We need the front plate of a machine's controller: it carries a touch screen, two push buttons and a circuit board, and closes an opening in a steel fascia.

All sizes are from the middle of the opening, which is 296 × 120. Round it the fascia has four M4 threads, 318 apart across and 111 apart in height. Rails above and below leave 140 mm of height, and other instruments leave 430 mm of width.

The screen's glass, 118 × 89, is centred 3 mm low and stands 1.5 mm out of a body of 144 × 104. The buttons have M16 × 1 barrels, 100 mm to the right, 38 above and 38 below. The board hangs behind on four concealed-head posts, 160 × 90 apart. Each needs a seat 5.4 across and 2 deep, and none may show in front.

Operators press it with gloved fingers and wipe it down. 40 a year.

Everything mounts on one flat plate, so the controller can be built on the bench and screwed on from the front. I use 3 mm 5052 aluminium, laser cut and painted black.

The outline is 332 × 138. It laps the opening by 18 mm at each side and 9 mm above and below, and leaves 1 mm to each rail. Four 4.5 mm holes take the M4 screws.

The window is 119 × 90, so the glass has 0.5 mm all round, while the larger body seals against the back of the plate. The button holes are 16.4 mm.

The posts settle the thickness. Their seats are blind, 5.4 mm across and 2 mm deep, milled from the back after cutting. That leaves 1 mm of metal in front, so the face stays unbroken and wipes clean. At 160 mm apart the posts also clear the sides of the 144 mm screen body.

The model, in FreeCAD:

```python
"""Controller face."""

import FreeCAD as App
import Part
from FreeCAD import Vector

BOTH = (-1, 1)
M16_FINE_D = 16
CLEAR_M4 = 4.5
STANDOFF_HEAD = 5.4
HEIGHT = 1676
TUBE = 32
HALF = TUBE / 2
TOP_RAIL_Z = HEIGHT - HALF
FASCIA_RAIL_Z = 1488
FASCIA_Z = (FASCIA_RAIL_Z + TOP_RAIL_Z) / 2
FACE_W, FACE_H, FACE_T, FACE_SCREWS = 332, 138, 3, (318, 111)
SCREEN_W, SCREEN_H, SCREEN_DROP = 119, 90, 3
KEYS = {"start": (100, FASCIA_Z + 38), "stop": (100, FASCIA_Z - 38)}
DEVICE_PLAY = 0.4  # a panel hole over the barrel in it
CPU_HOLES = (160, 90)
CPU_SEAT = 2


def grid(across, along, middle=(0, 0)):
    return [(middle[0] + i * across / 2, middle[1] + j * along / 2) for i in BOTH for j in BOTH]


CPU_SCREWS = grid(*CPU_HOLES)


def bores(d, length, spots):
    return [Part.makeCylinder(d / 2, length, Vector(x, y, 0)) for x, y in spots]


def holes(d, spots, middle=(0, 0)):
    """Round holes through a plate whose origin lies at middle."""
    return bores(d, FACE_T, [(u - middle[0], v - middle[1]) for u, v in spots])


def rounded_plate(w, h, r, y=0):
    plate = Part.makeBox(w, h, FACE_T, Vector(-w / 2, y - h / 2, 0))
    corners = [e for e in plate.Edges if e.BoundBox.ZLength > FACE_T / 2]
    return plate.makeFillet(r, corners)


face = rounded_plate(FACE_W, FACE_H, 2)
cuts = [rounded_plate(SCREEN_W, SCREEN_H, 2, -SCREEN_DROP)]
cuts += holes(CLEAR_M4, grid(*FACE_SCREWS))
cuts += holes(M16_FINE_D + DEVICE_PLAY, KEYS.values(), (0, FASCIA_Z))
cuts += bores(STANDOFF_HEAD, CPU_SEAT, CPU_SCREWS)  # blind seats for the board's standoffs

result = face.cut(cuts)
Part.show(result)
```
